A site fence keeps people away from the running lift, but they lean on it during service, so each side of the machine needs a cover over its chain loop. That makes 80 a year.

The datum is the lower idler's axis, 149 mm above the floor. The chain's two strands run straight up, 85 mm either side of it, and are 18 mm deep. Cover them to at least 1,900 mm above the axis.

Three studs with M10 threads stand on the centre line at 163, 1,063 and 1,963 mm. The chain's pins end 24 mm behind the studs' faces. The carriage's arm, which holds the chain's ends, runs up and down behind the cover, and its edge comes within 12 mm of those faces. A 2 mm skirt, 236 mm wide outside, wraps the idler from below up to 106 mm and joins the cover's inner side.

The idler's end screw must stay within reach with the cover on. A hand leaning with 100 N must not press the cover onto the chain or the arm.

The skirt sets the width at 236 mm, which reaches 24 mm past the strands on each side. The plate's lower end is a half circle of the same 118 mm radius, so the skirt follows its edge. It rises 2,027 mm above the idler, past the top stud.

Leaning decides the thickness. Between studs 900 mm apart, 100 N at mid-span bends a 3 mm plate by about 14 mm, taken as freely supported. That would leave 10 mm to the chain, but the arm runs only 12 mm behind the plate, so 3 mm misses the need by 2 mm. The plate is therefore 4 mm thick: it bends by about 6 mm and stays 6 mm clear of the arm.

I cut it by laser from S235 sheet, flat, with three 11 mm holes for the M10 screws. A 90 mm hole over the idler lets a key reach the end screw. Its edge is still about 30 mm inside the chain, but a hand fits through, so the fence remains the main protection. The top corners are rounded to 15 mm.

CAD program (CadQuery, mm):

```python
"""Guard."""

import cadquery as cq

CLEAR = {3: 3.4, 4: 4.5, 5: 5.5, 6: 6.6, 8: 9, 10: 11, 12: 13.5, 14: 15.5, 20: 21}  # ISO 273
CHAIN_12A_PITCH = 19.05  # ISO 606
RUNG_ZS = (312, 1212, 2112)
GUARD_T = 4
GUARD_W = 236
GUARD_TOP = 2176
GUARD_HOLE = 90
SHAFT_Z = 2530
IDLER_Z = SHAFT_Z - 125 * CHAIN_12A_PITCH

guard = (
    cq.Workplane("XY")
    .moveTo(-GUARD_W / 2, 0)
    .threePointArc((0, -GUARD_W / 2), (GUARD_W / 2, 0))
    .lineTo(GUARD_W / 2, GUARD_TOP - IDLER_Z)
    .lineTo(-GUARD_W / 2, GUARD_TOP - IDLER_Z)
    .close()
    .extrude(GUARD_T)
    .edges("|Z and >Y")
    .fillet(15)
    .faces(">Z")
    .workplane(origin=(0, 0, 0))
    .hole(GUARD_HOLE)
    .pushPoints([(0, z - IDLER_Z) for z in RUNG_ZS])
    .hole(CLEAR[10])
)

result = guard
```
